This is the base of a robot mower's front deck, outdoors over wet grass. Datum: ground under the rear axle's middle, x back, z up, mm. Kingpins stand at (-382, ±176) in flanged bushes 19 across that reach 8 up from z 138, under 28 mm seals; each wheel brings 40 N up and 40 N sideways at the ground. A bearing bridge over each, seated at z 169, holds the kingpin again 47 above the bush. A pivot block at x -130, z 162 has four M5 screws, 34 apart along x and 47 across, and brings 30 N m of pitch. A 76 mm motor cup moves through the floor at x -222, on 10 mm rods at (-272, ±27); its bellows needs an 88 collar from z 128. The bumper slides 20 on 8 mm screws at y ±34, z 163. The cover closes on sponge at z 183. Yearly need: 2,000.

So many seats that must keep their places to each other call for a single moulding. PP-GF30 is stiff and hardly swells over wet grass. The floor is 3 mm at z 138, the walls 3.4 mm.

A side force at the ground levers on the kingpin: 40 x 142 / 47 = 121 N at the upper bearing. The bridge therefore stands on six screw posts, tied to the walls or to each other. The bush seats are moulded 0.3 mm small on the radius and milled to 19 mm, because moulding alone wouldn't place them closely enough. Six pockets core out each tower's foot to keep its wall even.

The pivot's pitch puts about 440 N on each screw, so the posts take inserts. Ribs beside the block run forward to a cross rib from wall to wall, which takes the moment out of the thin floor.

A collar hangs below the floor for the bellows. In front, a ribbed hood covers the bumper's springs, and its mouth guides the bumper. One slide forms hood and screw holes together.

The part in build123d (millimetres):

```python
"""Chassis."""

import math
from build123d import *

CUT = Mode.SUBTRACT
SIDES = (-1, 1)  # left, right
WALL = 3  # floor and rim
THIN = 2.5  # hood and hollow tower webs
DRAFT = math.tan(math.radians(1.5))
PIN_DRAFT = math.tan(math.radians(0.7))  # bosses, ribs and bores
LEAST_DRAFT = math.tan(math.radians(0.55))
COVE, THIN_COVE, RIB_COVE = WALL / 2, THIN / 2, 1  # inside corners between walls, and at the roots of ribs
AXLE_Z = 162  # rear axle and body pivot; the rear tyre's radius
KING_X, KING_Y = -382, 176  # kingpins
BLADE_X = -222
BUMP = 20
PILOT = {2.9: 2.3, 3.5: 2.8, 4.2: 3.3, 4.8: 3.8}


def both(half):
    """A plan from its left half, which runs from nose to tail."""
    return [*half, *[(x, -y, *r) for x, y, *r in reversed(half) if y]]


def pairs(*spots):
    return [(x, side * y) for x, y in spots for side in SIDES]


def oblong(x0, x1, y0, y1, r=0):
    return [(x0, y0, r), (x1, y0, r), (x1, y1, r), (x0, y1, r)]


def outline(corners, z=0, inset=0):
    """A closed wire through corners (x, y, radius), moved inward by inset."""
    spots = [Vector(c[0], c[1], z) for c in corners]
    hand = math.copysign(1, sum(a.cross(b).Z for a, b in zip(spots, spots[1:] + spots[:1])))
    runs = []
    for k, corner in enumerate(corners):
        into, out = (spots[k] - spots[k - 1]).normalized(), (spots[(k + 1) % len(spots)] - spots[k]).normalized()
        turn = math.atan2(into.cross(out).Z, into.dot(out))
        left = Vector(-into.Y - out.Y, into.X + out.X).normalized()
        tip = spots[k] + left * (hand * inset / math.cos(turn / 2))
        if len(corner) > 2 and corner[2]:
            r = max(corner[2] - inset * hand * math.copysign(1, turn), 0.3)
            leg = r * abs(math.tan(turn / 2))
            runs.append((tip - into * leg, tip + left * math.copysign(r / math.cos(turn / 2) - r, turn), tip + out * leg))
        else:
            runs.append((tip,))
    edges = []
    for run, after in zip(runs, runs[1:] + runs[:1]):
        edges += [Edge.make_three_point_arc(*run)] if len(run) == 3 else []
        edges.append(Edge.make_line(run[-1], after[0]))
    return Wire(edges)


def tier(plan, *levels):
    """A drafted body on a plan, through levels (z, inset)."""
    return Solid.make_loft([outline(plan, z, inset) for z, inset in levels], ruled=True)


def drafted(plan, root, tip, slope=DRAFT, inset=0):
    """A plan at the height root, which narrows toward the height tip."""
    return tier(plan, *sorted([(root, inset), (tip, inset + slope * abs(tip - root))]))


def turned(profile, angle=360):
    """A section (r, z, radius), revolved about z."""
    return Solid.revolve(Plane.XZ * Face(outline(profile)), angle, Axis.Z)


def rod(d, z0, z1, at=(0, 0)):
    return Solid.make_cylinder(d / 2, abs(z1 - z0), Plane((*at, min(z0, z1))))


def post(d, tip, root, at=(0, 0), slope=PIN_DRAFT):
    """A boss or a core pin: d across at the height tip, and wider toward its root."""
    return Solid.make_cone(d / 2, d / 2 + slope * abs(root - tip), abs(root - tip), Plane((*at, tip), z_dir=(0, 0, root - tip)))


def rib(a, b, tip, root, thick=1.4):
    """A rib from a to b, thick at its free edge."""
    run = Vector(*b) - Vector(*a)
    bar = drafted(oblong(0, run.length, -thick / 2, thick / 2), tip, root, -PIN_DRAFT)
    return Pos(*a) * Rot(0, 0, math.degrees(math.atan2(run.Y, run.X))) * bar


def facing(at, way, x_dir=None):
    """A place whose z points along way."""
    return Plane(at, z_dir=way, x_dir=x_dir or ((0, 1, 0) if abs(way[0]) > 0.99 else Vector(1, 0, 0) - Vector(way) * way[0])).location


def pilot(screw, mouth, end, at=(0, 0), stiff=False):
    """The hole for a thread-forming screw; it is wider in a stiff plastic."""
    return post(PILOT[screw] + stiff * 0.11 * screw - 2 * LEAST_DRAFT * abs(end - mouth), end, mouth, at, LEAST_DRAFT)


def ring_of(count, shape, start=0):
    return [Rot(0, 0, start + k * 360 / count) * shape for k in range(count)]


def eased(body, end, radius):
    """A body with the edges of its lowest (0) or highest (-1) face rounded."""
    return body.fillet(radius, body.faces().sort_by(Axis.Z)[end].edges())


def inside_corners(body, x=(-600, 600), y=(0, 600), z=(0, 600)):
    """The sharp inside edges of a body whose middles lie in a box; y holds for both sides."""
    sides = {}
    for face in body.faces():
        for edge in face.edges():
            at = edge @ 0.5
            if all(lo <= v <= hi for v, (lo, hi) in zip((at.X, abs(at.Y), at.Z), (x, y, z))):
                sides.setdefault(edge, []).append((face.normal_at(at), edge % 0.5))
    return [edge for edge, (first, *others) in sides.items() if others and first[0].cross(others[0][0]).dot(first[1]) < -0.3]


SEAM_Z = 183  # front cover's lower edge
WAIST_Y, DECK_END, FACE_X = 96, -98, -437
FRONT_BASE = [(-411, -214, 30), (-337, -214, 26), (-337, -WAIST_Y, 58), (DECK_END, -WAIST_Y, 12)]
CHASSIS_PLAN = both([(FACE_X, -65, 30), *FRONT_BASE])
SEAL_GAP = 3.2
TOWER_STEP = 1.5
TOWER_SEAT, TOWER_HOLE = 10.2, 5  # the room round boss and screw takes up the shrinkage of two large mouldings
FRONT_BLOCK_X = -130
BLOCK_SCREWS = pairs((-17, 23.5), (17, 23.5))
INSERTS = {5: (6.4, 9.5), 6: (8, 12.7)}  # heat-set inserts, by their thread: hole and length
PIVOT_SEAT = 23
BOOT_FROM = -95


def tower(x, y, top, floor, t=0):
    """A hollow screw tower that is open below; t of 2.5 gives its hollow. Those beside the steering gears are slimmer."""
    return post((14 if abs(y) > KING_Y else 16) - 2 * t, top + TOWER_STEP - t * 1.8, floor - t, (x, y))


def tower_holes(x, y, top, floor):
    return [tower(x, y, top, floor, 2.5), rod(TOWER_HOLE, top - 5, top + 1, (x, y)), rod(TOWER_SEAT, top, top + 2, (x, y))]


def spots(frame, holes):
    return [(frame[0] + x, frame[1] + y) for x, y in holes]


def insert_hole(size, mouth, end, at=(0, 0)):
    """The seat of a heat-set insert, and under it the core of its boss."""
    d, long = INSERTS[size]
    floor = mouth + math.copysign(long + 1, end - mouth)
    return [post(d, mouth, floor, at, -LEAST_DRAFT), post(d - 0.5 - 2 * LEAST_DRAFT * abs(end - floor), end, floor, at, LEAST_DRAFT)]


def block_posts(x, floor):
    return [post(12.5, AXLE_Z, floor, s) for s in spots((x, 0), BLOCK_SCREWS)]


def block_holes(x, floor):
    return [h for s in spots((x, 0), BLOCK_SCREWS) for h in insert_hole(5, AXLE_Z, floor, s)]


CHASSIS_TOP, CHASSIS_FLOOR, CHASSIS_WALL = SEAM_Z - SEAL_GAP, 138, 3.4
LIP_IN, LIP_OUT, LIP_TOP, LIP_GAP = 1.1, 2.6, SEAM_Z + 2, 86  # a lip stands round the cover, except under its nose
FLOOR_TOP = CHASSIS_FLOOR + WALL
FRONT_TOWERS = [(x, y, z) for x0, y0, z in ((-404, 86, 218), (-349.5, 189, 221), (-300, 76, 228), (-124, 76, 235)) for x, y in pairs((x0, y0))]
LOBE_TOWERS = FRONT_TOWERS[2:4]
BOSS_TIES = [(x, side * y) for x, y in ((-436, 86), (-337, 189), (-300, WAIST_Y + 6), (-124, WAIST_Y)) for side in SIDES]  # where a rib from each meets the wall
KING_SEAL = CHASSIS_FLOOR + 9
BRIDGE_Z = 169
BRIDGE_SCREWS = [(way * x, y) for x, y in ((21, -26), (21, -62), (13, 28)) for way in SIDES]
BRIDGE_TIES = [(-46, -26, 2), (46, -26, 2), (-16, 35, 7.5), (13, 39, 2)]  # from its posts to the walls: end and thickness; the post hard by the wall is joined fully
LOWER_SEAT = 19
SEAL_SEAT = 28
SEAT_STOCK = 0.3
CUP_HOLE, COLLAR_D, COLLAR_Z = 83, 88, 128
LIFT_X, ROD_Y, ROD_D, SOCKET_TOP, STEP_Z = BLADE_X - 50, 27, 10, 156, 150
STEP_BUSH = (5, 8, 8, 11, 1.5)  # under the lift screw: bore, outside, length, flange and its thickness
FRONT_AT = (-345, 0, 154)
FRONT_HOLES = [*pairs((-51, 59), (51, 59)), (-51, 0), (51, 0)]
SIDE_SCREWS = [(-262, 82), (-206, 82), (-150, 82)]  # deck sides
CROSS_RIB_X, BLOCK_RIB_TOP = -174, AXLE_Z - 3  # the ribs beside the pivot block end on a rib from wall to wall
GUIDE_Y = 34
GUIDE_Z = 163
GUIDE_SEAT = -440.5
SENSOR_PITCH = 7
BUMP_SENSOR_X, BUMP_SENSOR_Z = -423, 149.7  # a sensor looks up at each guide's head, across a gap of 0.8
BUMP_SENSOR_SCREWS = [(BUMP_SENSOR_X, side * GUIDE_Y + way * SENSOR_PITCH) for side in SIDES for way in SIDES]
COILS, COIL_Z = pairs((-416, 60)), 151
HOOD_FROM, HOOD_Y, HOOD_FOOT = -482, 52, 151  # the bumper slides over it
HOOD_ROOM = (HOOD_FOOT + THIN, CHASSIS_TOP - THIN)  # floor and ceiling at its mouth, which guide the bumper's tongue
STUB_FROM, ARM_Y, ARM_Z, ARM_END = -441, 202, (156, 175), -434
COMB_X, COMB_Y, COMB_FOOT = -424, 98, 72


def steering(side):
    """A kingpin's place; y points outward."""
    return Pos(KING_X, side * KING_Y) * Rot(0, 0, 90 - side * 90)


def chassis_form(t=0):
    body = drafted(CHASSIS_PLAN, CHASSIS_TOP + t, CHASSIS_FLOOR + t, inset=t * CHASSIS_WALL / WALL - 0.9 - t * DRAFT)
    return body.fillet(5 - t, body.faces().sort_by(Axis.Z)[0].edges())


def king_seat(bored=True):
    """From below the seat of the kingpin's bush, from above that of its seal."""
    z, r, seal = KING_SEAL, LOWER_SEAT / 2 - (0 if bored else SEAT_STOCK), SEAL_SEAT / 2
    return turned([(0, CHASSIS_FLOOR - 1), (r, CHASSIS_FLOOR - 1), (r, z), (seal, z), (seal, z + 7), (seal + 0.5, z + 7.6), (0, z + 7.6)])


def king_pockets():
    """They core out the tower's foot, between six ribs."""
    groove = turned([(12.6, CHASSIS_FLOOR - 1), (16.2, CHASSIS_FLOOR - 1), (16, KING_SEAL - WALL), (12.8, KING_SEAL - WALL)])
    return (groove - ring_of(6, rib((10, 0), (19, 0), CHASSIS_FLOOR - 2, KING_SEAL, 2))).solids()


def tower_web(x, y, t=0):
    """It joins a tower in a lobe fully to the wall; t of 2.5 gives its hollow, which is open below."""
    return drafted(oblong(x, x + 11 - t, y - 6 + t, y + 6 - t, 0.4 * t), CHASSIS_TOP - 2 - t, CHASSIS_FLOOR + 1 - t, -PIN_DRAFT)


def chassis_side_holes():
    return {"+X": [facing((BOOT_FROM, 0, AXLE_Z), (1, 0, 0)) * rod(PIVOT_SEAT + 0.6, 1, -8)],
            "-X": [facing((GUIDE_SEAT, y, GUIDE_Z), (-1, 0, 0)) * turned([(0, 1), (5.6, 1), (5.6, -2.5), (4.2, -2.5), (4.2, -7.5), (0, -7.5)]) for y in (-GUIDE_Y, GUIDE_Y)]}


bored = True

top, floor = CHASSIS_TOP, FLOOR_TOP - 1
towers = [(tower(*t, CHASSIS_FLOOR + 1), tower_web(*t[:2]) if t in LOBE_TOWERS else rib(t[:2], tie, top - 2, floor, 2)) for t, tie in zip(FRONT_TOWERS, BOSS_TIES)]
at = lambda x, y, side: (KING_X + x, side * (KING_Y + y))
posts = [(post(8.4, BRIDGE_Z, floor, at(*s, side)), rib(at(*s, side), at(*end, side), BRIDGE_Z - 3, floor, thick))
         for s, (*end, thick) in zip(BRIDGE_SCREWS[:2] + BRIDGE_SCREWS[4:], BRIDGE_TIES) for side in SIDES]
room = chassis_form(1)
tied = lambda bosses: [b for boss, tie in bosses for b in (boss, tie & room)]
with BuildPart() as chassis:
    add(chassis_form())
    add(drafted(oblong(HOOD_FROM, FACE_X + 2, -HOOD_Y, HOOD_Y), top, HOOD_FOOT, PIN_DRAFT))  # ribbed hood over the bumper's springs
    fillet(chassis.edges(Select.NEW), THIN_COVE)
    add([rib((x, -HOOD_Y - 2), (x, HOOD_Y + 2), HOOD_FOOT + 1, top, 2) for x in range(HOOD_FROM + 4, FACE_X - 4, 8)])
    add([rib((x, -HOOD_Y - 1), (x, HOOD_Y + 1), top + 3, top - 1, 2.4) for x in range(HOOD_FROM + 4, FACE_X - 4, 8)])
    add(drafted(CHASSIS_PLAN, top, top - WALL, inset=-LIP_OUT))
    lip = drafted(CHASSIS_PLAN, top, LIP_TOP, inset=-LIP_OUT) - drafted(CHASSIS_PLAN, LIP_TOP + 1, top - 1, inset=-LIP_IN - 0.1)
    add(lip - drafted(oblong(HOOD_FROM, KING_X, -LIP_GAP, LIP_GAP), top - 1, LIP_TOP + 1, -DRAFT))
    add(Plane.YZ * drafted(oblong(2.8 - HOOD_Y, HOOD_Y - 2.8, *HOOD_ROOM, 2), HOOD_FROM, FACE_X + 1, LEAST_DRAFT) - chassis_form(), mode=CUT)
    fillet(inside_corners(chassis.part, x=(FACE_X - 2, FACE_X + 1), y=(0, HOOD_Y - 2), z=HOOD_ROOM), RIB_COVE)
    for side in SIDES:  # ribbed sockets of the bumper's arms
        y, end = side * ARM_Y, ARM_END + BUMP
        add([drafted(oblong(STUB_FROM, end + 2.6, y - 6.3, y + 6.3), top, ARM_Z[0] - 3, PIN_DRAFT), rib((end + 1, y + side * 4.6), (-398, y + side * 4.6), ARM_Z[0] - 2, top, 2.4),
             *[rib((x, y - 8.4), (x, y + 8.4), ARM_Z[0] - 2, top, 2.6) for x in (STUB_FROM + 3, STUB_FROM + 11, STUB_FROM + 19)]])
        add(eased(drafted(oblong(STUB_FROM - 2, end, y - 3.5, y + 3.5, COVE), ARM_Z[1] + 2, ARM_Z[0] - 4, -PIN_DRAFT), -1, RIB_COVE) - chassis_form(), mode=CUT)
    add([facing((GUIDE_SEAT, y, GUIDE_Z), (-1, 0, 0)) * post(15.5, 0, -4.5) for y in (-GUIDE_Y, GUIDE_Y)] + [facing((BOOT_FROM, 0, AXLE_Z), (1, 0, 0)) * post(32, 0, -4)])
    add(chassis_form(WALL), mode=CUT)
    add([rib((COMB_X, -COMB_Y), (COMB_X, COMB_Y), COMB_FOOT + 24, floor, 2.2)] + [rib((COMB_X - 3, y), (COMB_X + 9, y), COMB_FOOT, floor, 2) for y in range(-COMB_Y, COMB_Y + 1, 28)])  # front comb
    fillet(inside_corners(chassis.part, z=(COMB_FOOT, floor)), THIN_COVE)
    add([steering(side) * turned([(0, floor), (19.2, floor), (19, KING_SEAL), (17.4, KING_SEAL + 1.5), (17.2, KING_SEAL + 7.5), (0, KING_SEAL + 7.5)]) for side in SIDES]
        + [post(COLLAR_D, COLLAR_Z, floor, (BLADE_X, 0)), *[post(16, SOCKET_TOP, floor, s) for s in pairs((LIFT_X, ROD_Y))]])
    fillet(chassis.edges(Select.NEW), COVE)
    add([*tied(towers[:2] + towers[4:]), *tied(posts[:4])])
    fillet(chassis.edges(Select.NEW), RIB_COVE)
    add(block_posts(FRONT_BLOCK_X, floor) + [rib((CROSS_RIB_X, y), (-100, y), BLOCK_RIB_TOP, floor, 1.8) for _, y in BLOCK_SCREWS[:2]]
        + [rib((CROSS_RIB_X, -WAIST_Y), (CROSS_RIB_X, WAIST_Y), BLOCK_RIB_TOP, floor, 1.8) & room])
    fillet(chassis.edges(Select.NEW), THIN_COVE)
    add(tied(towers[2:4]))
    fillet([e for e in chassis.edges(Select.NEW) if e.center().Z < top - WALL], RIB_COVE)
    add(tied(posts[4:]))
    add([steering(side) * b for side in SIDES for x, y in BRIDGE_SCREWS[2:4] for b in (post(8.4, BRIDGE_Z, floor, (x, y)), rib((x, -29), (x, y + 3), BRIDGE_Z - 6, floor))])
    add(post(13.5, STEP_Z - STEP_BUSH[4], floor, (LIFT_X, 0)))
    add([rib((-310, y), (-100, y), FLOOR_TOP + 8, floor, 1.8) for y in (-64, 64)])
    add([post(6, z, floor, s) for z, places in ((FRONT_AT[2], spots(FRONT_AT, FRONT_HOLES)), (COIL_Z, COILS), (BUMP_SENSOR_Z, BUMP_SENSOR_SCREWS)) for s in places])
    add([post(8.4, CHASSIS_FLOOR + 17, floor, s) for s in pairs(*SIDE_SCREWS)])
    add([*[steering(side) * h for side in SIDES for h in (king_seat(bored), *king_pockets())], post(CUP_HOLE, COLLAR_Z - 1, FLOOR_TOP + 1, (BLADE_X, 0)), *[h for t in FRONT_TOWERS for h in tower_holes(*t, CHASSIS_FLOOR)],
         *[tower_web(x, y, THIN) for x, y, _ in LOBE_TOWERS]], mode=CUT)
    add([rod(STEP_BUSH[1], STEP_Z, FLOOR_TOP, (LIFT_X, 0)), *[h for s in pairs((LIFT_X, ROD_Y)) for h in (rod(ROD_D + 0.05, SOCKET_TOP, FLOOR_TOP + 1, s), rod(5.4, 137, 143, s))],
         *[steering(side) * pilot(4.2, BRIDGE_Z, FLOOR_TOP, s) for side in SIDES for s in BRIDGE_SCREWS], *block_holes(FRONT_BLOCK_X, FLOOR_TOP),
         *[pilot(2.9, FRONT_AT[2] + 1, FLOOR_TOP, s) for s in spots(FRONT_AT, FRONT_HOLES) + COILS + BUMP_SENSOR_SCREWS], *[pilot(4.2, CHASSIS_FLOOR, CHASSIS_FLOOR + 14.5, s) for s in pairs(*SIDE_SCREWS)]], mode=CUT)
    add([h for holes in chassis_side_holes().values() for h in holes], mode=CUT)

result = chassis.part
```
